Job: an intermediate hinge for a drone's aileron, close to where the pushrod acts, so that the surface doesn't bow. 200 a year, two per aircraft.

Take the hinge axis as datum. A 10 mm carbon tube turns there in a nylon bush, 12 mm outside and 4 mm long, which your piece holds. The aileron's nose is slotted for it: 5 mm wide, open to 9 mm behind the axis.

Ahead of the axis, the wing is closed by a 2 mm plywood web whose near face is at 8 mm. It may be pierced. Directly behind the web a 2 mm plywood rib runs forward, its side flush with one side of your piece.

The pushrod pulls or pushes with up to 60 N, fore and aft. The aileron moves 20 degrees each way. Salt air and rain.

The thin web alone is a poor anchor for a fore-and-aft pull, but the rib behind it takes such a load along its plane. So the lug goes through the web and is bonded to the rib.

It is a flat piece, 4 mm thick, which leaves 0.5 mm each side in the aileron's slot. The eye is 15 mm across round a 12.1 mm seat for the bush. Its two sides have 1.45 x 4 mm each, so 60 N gives about 5 MPa. It clears the back of the slot by 1.5 mm.

A neck 12 mm high runs forward to the web and meets it as a shoulder. From there a tang 7 mm high goes on to 40 mm ahead of the axis. Some 30 x 7 mm of it lies against the rib: 60 N over 210 mm² is 0.3 MPa in the glue. Its tip is chamfered to find the hole.

Sintered PA12 needs no tool, and paint leaves the bush's seat and the tang bare: glue on paint holds no better than the paint.

CAD program (build123d, mm):

```python
"""Hinge lug. The aileron's hinge close to the pushrod. Its tang passes through the web and is bonded along the rib behind it."""

from build123d import *

FLAP_CHORD = 60
FLAP_NOSE = 12
FLAP_EDGE = 1.2
COVE = 8
HINGE_END_T = 4
HINGE_EYE = 15
HINGE_BUSH = (10.05, 12)
HINGE_TANG = (32, 7)


def peg(frame, d, start, end):
    """A cylinder along a frame's z."""
    return Solid.make_cylinder(d / 2, abs(end - start), Plane(frame * Pos(0, 0, min(start, end))))


def remove(*solids):
    for solid in solids:
        add(solid, mode=Mode.SUBTRACT)


def hinge_plate(front, high, faired):
    """An eye for a bush about z, on a neck that reaches forward; faired: it runs on to the trailing edge."""
    r = HINGE_EYE / 2
    with BuildPart() as part:
        with BuildSketch():
            Circle(r)
            Rectangle(front, high, align=(Align.MAX, Align.CENTER))
            if faired:
                Polygon((0, -r), (FLAP_CHORD, -FLAP_EDGE / 2), (FLAP_CHORD, FLAP_EDGE / 2), (0, r), align=None)
        extrude(amount=HINGE_END_T / 2, both=True)
    return part.part


def bush_seat(frame, low=-HINGE_END_T, high=HINGE_END_T):
    return peg(frame, HINGE_BUSH[1] + 0.1, low, high)


with BuildPart() as part:
    add(hinge_plate(COVE, FLAP_NOSE, False))
    Box(COVE + HINGE_TANG[0], HINGE_TANG[1], HINGE_END_T, align=(Align.MAX, Align.CENTER, Align.CENTER))
    chamfer(part.edges().group_by(Axis.X)[0], 0.8)
    remove(bush_seat(Pos()))

result = part.part
```
